The stereo camera of an outdoor robot sits in a die-cast aluminium housing whose open front this part must close against rain, with a 14 mm cover glass, 1.2 mm thick at its edge and 2.1 mm in the middle, before each lens. From the housing's foot and front lip, the housing is 130 mm wide outside at the foot and 120 mm at 44 mm height, with a 2.2 mm wall whose rim lies 0.7 mm behind the lip; the lenses are 35.5 mm to each side, 27.5 mm up, with 13.6 mm barrels that end 2.2 mm behind the lip. The robot's shell frames it from 3 mm ahead, with a window about 150 mm wide at the bottom and 133 mm near the top, from 4 to 50 mm height, which should show no gap. Sun can heat it by 40 degrees; the yearly number is 20,000.

Polycarbonate expands more than the aluminium behind it: over 130 mm and 40 degrees the difference is about 130 × 40 × 42e-6 = 0.2 mm. Screws would fight that, so the plate is bonded. It rests on the housing's lip, which leaves 0.7 mm at the rim for an elastic glue. A rib behind the plate enters the housing by 1.6 mm and holds it in place while the glue sets.

The plate is 2.5 mm thick and about 153 mm wide, slightly more than the shell's window: at each side and at the top it reaches about 1 mm past the window's edge. The three screwed joints between camera and shell have 0.2 mm of play each, 0.6 mm in all, so with a reach of only 0.35 mm a gap could show. At its sides and top the plate keeps about 0.9 mm from the shell's inside, which is more than the play too. Ahead of it there is only about 3 − 2.5 = 0.5 mm: there the two can touch, but the same play lets them give way.

Each glass drops in from the front onto a ledge 1.2 mm thick, with an 11.6 mm opening, and is glued to it all round, which keeps the rain out. A boss behind the plate forms the ledge and ends 1 mm short of the lens. Round each glass the front is hollowed to a shallow dish, so that almost nothing stands before the glass to shade the view.

The model, in FreeCAD:

```python
"""Faceplate, placed as in the robot: -x is ahead, z is up, y = 0 is the middle.
The housing's foot is at z = 197 and its front lip at x = -343.5. The hood is the part of the shell that frames the plate."""

import math
import FreeCAD as App
import Part
from FreeCAD import Vector

DRAFT = 1.0
HOOD_MOUTH, HOOD_R = [(80.5, 180), (76.5, 200), (68, 241.5), (0, 249)], 11  # y, z
FACE_X = -346


def tan(angle):
    return math.tan(math.radians(angle))


def outline(corners, x):
    """A closed outline at x through rounded corners (y, z, radius)."""
    edges, ends, count = [], [], len(corners)
    for i, (y, z, radius) in enumerate(corners):
        here = Vector(x, y, z)
        back, on = ((Vector(x, *corners[k % count][:2]) - here).normalize() for k in (i - 1, i + 1))
        half = back.getAngle(on) / 2
        reach = radius / math.tan(half)
        middle = here + (back + on).normalize() * (radius * (1 / math.sin(half) - 1))
        ends.append((here + back * reach, middle, here + on * reach))
    for (start, middle, end), following in zip(ends, ends[1:] + ends[:1]):
        edges.append(Part.Arc(start, middle, end).toShape())
        edges.append(Part.LineSegment(end, following[0]).toShape())
    return Part.Wire(edges)


def grown(corners, by):
    """The same corners with every side moved outward."""
    count, out = len(corners), []
    for i, (y, z, radius) in enumerate(corners):
        here = Vector(y, z, 0)
        a = (here - Vector(*corners[i - 1][:2], 0)).normalize()
        b = (Vector(*corners[(i + 1) % count][:2], 0) - here).normalize()
        spot = here + Vector(a.y + b.y, -a.x - b.x, 0) * (by / (1 + a.dot(b)))
        out.append((spot.x, spot.y, max(radius + by, 0.3)))
    return out


def hood_ring(x, inset):
    """The hood's mouth: two legs, round corners and a crowned top."""
    (y0, z0), (y1, z1), (y2, z2), (_, z3) = HOOD_MOUTH
    foot, knee, corner = Vector(x, y0 - inset, z0), Vector(x, y1 - inset, z1), Vector(x, y2 - inset, z2 - inset)
    leg = corner + (knee - corner).normalize() * HOOD_R
    top = corner + (Vector(x, 0, 2 * z3 - z2 - inset) - corner).normalize() * HOOD_R
    apex = Vector(x, 0, 2 * (z3 - inset) - top.z)
    turn = [top, top + (top - apex).normalize() * (0.6 * HOOD_R), leg + (corner - leg) * 0.6, leg]
    curves = [[Vector(x, -top.y, top.z), apex, top], turn, [leg, knee, foot], [foot, Vector(x, -foot.y, foot.z)]]
    curves += [[Vector(x, -p.y, p.z) for p in c[::-1]] for c in (curves[2], turn)]
    edges = []
    for poles in curves:
        curve = Part.BezierCurve()
        curve.setPoles(poles)
        edges.append(curve.toShape())
    return Part.Wire(edges)


def hood_body(x0, x1, inset, draft=DRAFT):
    """The mouth drawn from x0 to x1; it widens on the way by the draft."""
    return Part.makeLoft([hood_ring(x0, inset), hood_ring(x1, inset - abs(x1 - x0) * tan(draft))], True, True)


CAMERA_SEAT = 197
LENS_Y, LENS_Z = 35.5, 224.5
CAMERA_FRONT = FACE_X + 2.5
CAMERA = [(-65, CAMERA_SEAT, 3), (65, CAMERA_SEAT, 3), (60, 241, 7), (-60, 241, 7)]
GLASS_SEAT = 2.5
GLASS_LEDGE = 1.2
RIB = 1.6
BEZEL = [(0, -0.1), (15.5, -0.1), (15, 0.4), (11, 0.6), (9.5, 1.3), (7.05, 1.3), (7.05, GLASS_SEAT), (5.8, GLASS_SEAT), (5.8, 5), (0, 5)]  # radius, depth


def make_faceplate():
    plate = hood_body(FACE_X, CAMERA_FRONT, 0.4)  # it reaches 1 mm past the shell's window, more than the play of the screws
    plate = plate.common(Part.makeBox(100, 200, 260 - CAMERA_SEAT - 0.5, Vector(-400, -100, CAMERA_SEAT + 0.5)))

    # its rib enters the housing, which holds it in place while the glue sets
    outer = grown(CAMERA, -2.45)
    rib = Part.makeLoft([outline(outer, CAMERA_FRONT), outline(grown(outer, -RIB * tan(10)), CAMERA_FRONT + RIB)], True, True)
    rib = rib.cut(Part.Face(outline(grown(CAMERA, -3.95), CAMERA_FRONT)).extrude(Vector(2, 0, 0)))

    length = FACE_X + GLASS_SEAT + GLASS_LEDGE - CAMERA_FRONT
    posts, bezels = [], []
    for y in (-LENS_Y, LENS_Y):
        posts.append(Part.makeCone(17.6 / 2, 17.6 / 2 - length * tan(DRAFT), length, Vector(CAMERA_FRONT, y, LENS_Z), Vector(1, 0, 0)))
        section = Part.makePolygon([Vector(FACE_X + depth, y, LENS_Z + r) for r, depth in BEZEL + BEZEL[:1]])
        bezels.append(Part.Face(section).revolve(Vector(FACE_X, y, LENS_Z), Vector(1, 0, 0), 360))

    return plate.multiFuse([rib] + posts).cut(bezels)


result = make_faceplate()
Part.show(result)
```
